The finger hook of our pipette is hollow from above and needs a lid, fitted by hand without tools or glue and smooth to the touch. Distances run forward from the pipette's axis, levels up from its lower end.

The hook's seat runs from 10.4 to 31.1 forward, 15.2 mm wide at the root and 10.2 at the tip. Its floor curves from level 200.8 at the root over 201.8 in the middle down to about 196 at the tip. Inside, a pocket starts at 13.2 and is about 12 mm wide there. At 23.2 forward a passage 2.6 long and 7.2 wide leads down to level 198, where it opens into a slot 9.4 wide, so there is a ledge on both sides.

Nothing loads the lid but a stray finger and wipes with ethanol. 100,000 a year.

A lid that holds itself needs legs that bend, so I mould it in PP. Its underside follows the seat's curve, and the plan is 0.1 mm smaller all round. It is 1.5 to 1.8 mm thick over the flatter part, and the upper edge is rounded by 0.6.

Two legs, 2 mm wide and about 1 mm thick, go down the passage. Their barbs reach 3.9 mm from the middle and catch 0.3 mm under each ledge. On the way in each leg bends 0.3 mm over a free length of 3.4: 1.5 x 1.05 x 0.3 / 3.4² is about 4% of strain, once, which PP takes.

The legs sit toward the tip, so the root could lift. Two pegs of 1.6 mm, 14.6 forward, wedge lightly between the pocket's side walls and hold it down. The mould parts along the curved underside, with two small slides for the barbs.

CAD program (CadQuery, mm):

```python
"""Hook cover."""

import cadquery as cq

COVER_SEAT = [(10, 200.8), (15, 201.5), (19.5, 201.8), (23.5, 201.3), (27.5, 199.3), (31.5, 195.7)]
COVER_TOP = [(10, 202.3), (15, 203.2), (19.5, 203.5), (23.5, 203.1), (27.5, 201.7), (31.5, 198.9)]
COVER_X, COVER_W = (10.5, 31), (15, 10)
CATCH_X, CATCH_Y, CATCH_Z, COVER_BARB = 23.2, 3.6, 198, 0.3  # the cover's two barbs, inside the slot of the hook


def level(z):
    return cq.Workplane("XY", origin=(0, 0, z))


def over(curve, rise=12, reach=40):
    """The room above a curve in the XZ plane."""
    (x0, z0), (x1, z1) = curve[0], curve[-1]
    return (
        cq.Workplane("XZ", origin=(0, reach, 0))
        .spline(curve)
        .lineTo(x1, z1 + rise)
        .lineTo(x0, z0 + rise)
        .close()
        .extrude(2 * reach)
    )


x0, x1 = COVER_X
root, tip = (w / 2 for w in COVER_W)
cover = (
    level(COVER_SEAT[-1][1] - 2)
    .polyline([(x0, -root), (x1, -tip), (x1, tip), (x0, root)])
    .close()
    .extrude(12)
    .edges("|Z and >X")
    .fillet(2)
    .edges("|Z and <X")
    .fillet(0.8)
    .intersect(over(COVER_SEAT))
    .cut(over(COVER_TOP))
)
cover = cover.faces(">Z").edges().fillet(0.6)

# two barbed legs
leg, barb, catch = CATCH_Y - 0.05, CATCH_Y + COVER_BARB, CATCH_Z - 0.05
barbed_leg = (
    cq.Workplane("YZ", origin=(CATCH_X - 1, 0, 0))
    .polyline([(leg - 1, catch - 1), (leg - 0.1, catch - 1), (barb, catch - 0.2), (barb, catch), (leg, catch),
               (leg, catch + 4), (leg - 1.05, catch + 4)])
    .close()
    .extrude(2)
)
cover = cover.union(barbed_leg).union(barbed_leg.mirror("XZ"))

# two pegs, tight between the walls of the hook's pocket, hold the root down
pegs = level(CATCH_Z + 0.7).pushPoints([(14.6, 5.25), (14.6, -5.25)]).circle(0.8).extrude(3.2)
cover = cover.union(pegs)

result = cover
```
